Job: carry the seals and switch magnet of a double-acting air cylinder and pass the air's force to its rod. The piston's rear face is the datum, and the rod points forward.

- Bore: 50 mm, hard anodised.
- Two bought seals, 50 x 43 x 2.6, centred at 3.5 and 21.5 mm.
- A split ring magnet, 49 x 41 x 4.8, centred at 12.5 mm.
- Rod: 24 mm shoulder bearing at 20.5 mm; a 14 mm pilot 2.5 mm long behind it; then an M12x1.25 stud ending at 0.5 mm.
- Front stop: a hub meets the piston at 20.5 mm. It is 33.5 mm across there and 34.3 mm at 28 mm. The end cover round it starts at 29 mm.
- Rear stop: a 22 mm boss on the rear face.
- Free room round the hub should be small, so that trapped air can cushion the stop.
- Loads: 1,963 N of push at 10 bar, and stops of up to 2.5 J.
- Make 3,000 a year.

Everything here is round and shares one axis, so it is turned from 6061-T6 bar. Pilot, thread, lands and grooves are cut in one chucking, which keeps the rod true to the bore.

The lands are 49.8 mm, leaving 0.1 mm a side. The seal grooves are 3 mm wide on a 43 mm root, and the magnet's is 5 mm wide on 41 mm.

A 36 mm recess takes the hub and ends on a floor at 20.5 mm, where both the rod's shoulder and the hub bear. The wall between this recess and the front seal groove is 3.5 mm. At full push the rod's shoulder presses on about 246 mm²: 1,963 / 246 = 8 MPa.

Past the front land, a 48 mm skirt runs on to 28 mm. It fills room round the hub and stops 1 mm short of the end cover. Chromating finishes the surface.

The part in OpenSCAD (millimetres):

```openscad
// Piston.

$fn = 96;

BORE = 50;
STROKE = 30;
CUSHION = 7.5;  // braking length at each end, once the seal has crossed the air holes in the bore's wall
EDGE = 0.3;  // broken edges and small lead-ins
MAIN_OFFSET = 14;
RELIEF_FLAT = 2;
RELIEF_RAMP = 1.5;
RELIEF_W = RELIEF_FLAT + 2 * RELIEF_RAMP;
PISTON_D = 49.8;
PISTON_L = 25;
SKIRT_D = 48;  // fills the dead room round the front stop's hub, so that the front cushion builds pressure
SKIRT_L = 3;
SEAL_SPAN = 2 * (MAIN_OFFSET + RELIEF_W / 2 + CUSHION) - STROKE;
SEAL_ROOT_D = 43;
SEAL_GROOVE_W = 3;
MAGNET_ID = 41;
MAGNET_GROOVE_W = 5;
RECESS_D = 36;  // room for the front stop's hub, and its floor
PISTON_FLOOR = 20.5;
PILOT_D = 14;
PILOT_L = 2.5;
STUD_D = 12;
ENDS = [1, -1];  // front, rear

// The half section of a round piece, through [diameter, z] points.
module half_section(points) {
    polygon([for (p = points) [p[0] / 2, p[1]]]);
}

// The section of a square groove.
module band(d0, d1, z, width) {
    translate([d0 / 2, z]) square([(d1 - d0) / 2, width]);
}

module piston() {
    floor_z = PISTON_FLOOR;
    top = PISTON_L + SKIRT_L;
    lead = 2 * EDGE;

    rotate_extrude() difference() {
        half_section([
            [STUD_D + 2 * EDGE, 0],
            [PISTON_D - 2 * lead, 0],
            [PISTON_D, lead],
            [PISTON_D, PISTON_L - lead],
            [SKIRT_D, PISTON_L - lead + (PISTON_D - SKIRT_D) / 2],
            [SKIRT_D, top - EDGE],
            [SKIRT_D - 2 * EDGE, top],
            [RECESS_D + 2 * EDGE, top],
            [RECESS_D, top - EDGE],
            [RECESS_D, floor_z],
            [PILOT_D + 2 * lead, floor_z],
            [PILOT_D, floor_z - lead],
            [PILOT_D, floor_z - PILOT_L - lead],
            [STUD_D, floor_z - PILOT_L - lead],
            [STUD_D, EDGE]
        ]);
        for (end = ENDS)
            band(SEAL_ROOT_D, BORE, (PISTON_L + end * SEAL_SPAN - SEAL_GROOVE_W) / 2, SEAL_GROOVE_W);
        band(MAGNET_ID, BORE, (PISTON_L - MAGNET_GROOVE_W) / 2, MAGNET_GROOVE_W);
    }
}

piston();
```
